- Covers the joint between neck and head on a ball launcher, and holds the hand screw that sets the head's elevation.
- Datum: pan axis, heights from the shelf below; x forward.
- Neck: two ledges at z 242 with M4 threads at (5, ±21.5). The neck enters from behind and below, up to 29 mm to each side.
- Hand screw: M8, upright at (5, 0). The head's tail pushes its tip up with as much as 50 N at rest and 150 N in jolts, and then to the rear with up to 130 N.
- Tail: 22 mm wide. At 10 degrees down it must meet a fixed stop at z 260. It swings out to the rear.
- Head: tilts up to 40 degrees about x 47.4, z 219.7, between ears 58 mm apart outside.
- Handled often, in full view.
- 4,000 a year.

As a beam over the 43 mm between its fixings, the roof sees 150 x 43 / 4 = 1,613 N mm. A strip 30 mm wide and 3 mm thick, less the screw's 9 mm hole, carries that at 51 MPa, so I mould it in glass-filled nylon, not plain ABS. The rearward push adds to this and is to be tested.

The M8 thread is a metal insert 8 mm long, in a boss on the roof, because users turn it often. Two wells go down to the ledges and hide the M4 heads.

A ridge 28 mm wide rises to z 263, and its underside is the stop at z 260. The rear wall has an arch for the neck and a slot above it for the tail. The front and the roof ahead of x 38 are open over 63 mm, so the head can tilt up between the side walls. All of it draws along z.

The part in CadQuery (millimetres):

```python
"""Tilt hood."""

import math
import cadquery as cq

THIN = 2.5  # small mouldings
DRAFT = 1
RIB_DRAFT = 0.6
CLEAR = {2.9: 3.3, 3: 3.4, 4: 4.5, 4.2: 4.6, 5: 5.5}  # clearance hole for each screw
EAR_OUT = 29
HOOD_LOW, HOOD_TOP, HOOD_REAR, HOOD_FRONT, HOOD_ROOF, HOOD_HALF, HOOD_ROUND = 203, 260.5, -4, 74, 38, 35, (10, 24)
HOOD_SCREW_Y, HOOD_SEAT, ROOF_T, HOOD_ARCH = 21.5, 242, 3, (31, 19, 26)
RIDGE_FROM, RIDGE_TO, RIDGE_HALF, RIDGE_TOP = -3, 44, 14.2, 263  # on the roof, over the head's tail
KNOB_X = 5
KNOB_THREAD = 8
KNOB_BOSS = 5
TAIL_HALF = 11


def tan(angle):
    return math.tan(math.radians(angle))


def peg(base, d, length, draft=RIB_DRAFT):
    """A drafted boss or core pin, d across at its base."""
    return cq.Workplane(obj=cq.Solid.makeCone(d / 2, d / 2 - length * tan(draft), length, cq.Vector(*base)))


def rib(base, length, width, height, draft=RIB_DRAFT):
    """A drafted rib, length by width at its base."""
    return cq.Workplane("XY", origin=base).rect(length, width).extrude(height, taper=draft)


def hood_body(wall):
    plan = (
        cq.Sketch()
        .rect(HOOD_FRONT - HOOD_REAR - 2 * wall, 2 * (HOOD_HALF - wall))
        .vertices(">X")
        .fillet(HOOD_ROUND[1] - wall)
        .reset()
        .vertices("<X")
        .fillet(HOOD_ROUND[0] - wall)
        .reset()
    )
    roof = wall * ROOF_T / THIN
    ridge = rib(
        ((RIDGE_FROM + RIDGE_TO) / 2, 0, HOOD_TOP - roof),
        RIDGE_TO - RIDGE_FROM - 2 * wall,
        2 * (RIDGE_HALF - wall),
        RIDGE_TOP - HOOD_TOP,
        draft=3,
    )
    return (
        cq.Workplane("XY", origin=((HOOD_REAR + HOOD_FRONT) / 2, 0, HOOD_LOW - wall))
        .placeSketch(plan)
        .extrude(HOOD_TOP - HOOD_LOW + wall - roof, taper=RIB_DRAFT)
        .union(ridge)
    )


def hood_wells(grow):
    seat = HOOD_SEAT + THIN - grow
    left, right = [
        peg((KNOB_X, y, seat), 9 + 2 * grow, HOOD_TOP - seat - grow / 2, draft=-RIB_DRAFT)
        for y in (-HOOD_SCREW_Y, HOOD_SCREW_Y)
    ]
    return left.union(right)


def hood_arch():
    """The neck comes in through the rear wall, and the head's tail swings out above it."""
    low, high, height = HOOD_ARCH
    half = [
        (low, HOOD_LOW - 1),
        (high, HOOD_LOW + height),
        (TAIL_HALF + 2, HOOD_LOW + height),
        (TAIL_HALF + 1, HOOD_TOP - ROOF_T),
    ]
    return (
        cq.Workplane("YZ")
        .workplane(offset=HOOD_REAR - 1)
        .polyline(half + [(-y, z) for y, z in half[::-1]])
        .close()
        .extrude(HOOD_ROUND[0])
    )


def hood_mouth():
    """The head tilts up through the front and the roof."""
    return rib(
        (HOOD_FRONT, 0, HOOD_LOW - 1),
        2 * (HOOD_FRONT - HOOD_ROOF + 0.6),
        2 * (EAR_OUT + 2.5),
        RIDGE_TOP - HOOD_LOW + 2,
    )


screw_holes = (
    cq.Workplane("XY", origin=(KNOB_X, 0, HOOD_SEAT))
    .pushPoints([(0, -HOOD_SCREW_Y), (0, HOOD_SCREW_Y)])
    .circle(CLEAR[4] / 2)
    .extrude(THIN)
)
knob_hole = (
    cq.Workplane("XY", origin=(KNOB_X, 0, RIDGE_TOP - ROOF_T))
    .circle((KNOB_THREAD + 1) / 2)
    .extrude(ROOF_T + KNOB_BOSS)
)

result = (
    hood_body(0)
    .cut(hood_body(THIN))
    .cut(hood_arch())
    .cut(hood_mouth())
    .union(hood_wells(THIN))
    .union(peg((KNOB_X, 0, RIDGE_TOP), 2 * KNOB_THREAD - 1, KNOB_BOSS, draft=DRAFT))
    .cut(hood_wells(0))
    .cut(screw_holes)
    .cut(knob_hole)  # M8 insert
)
```
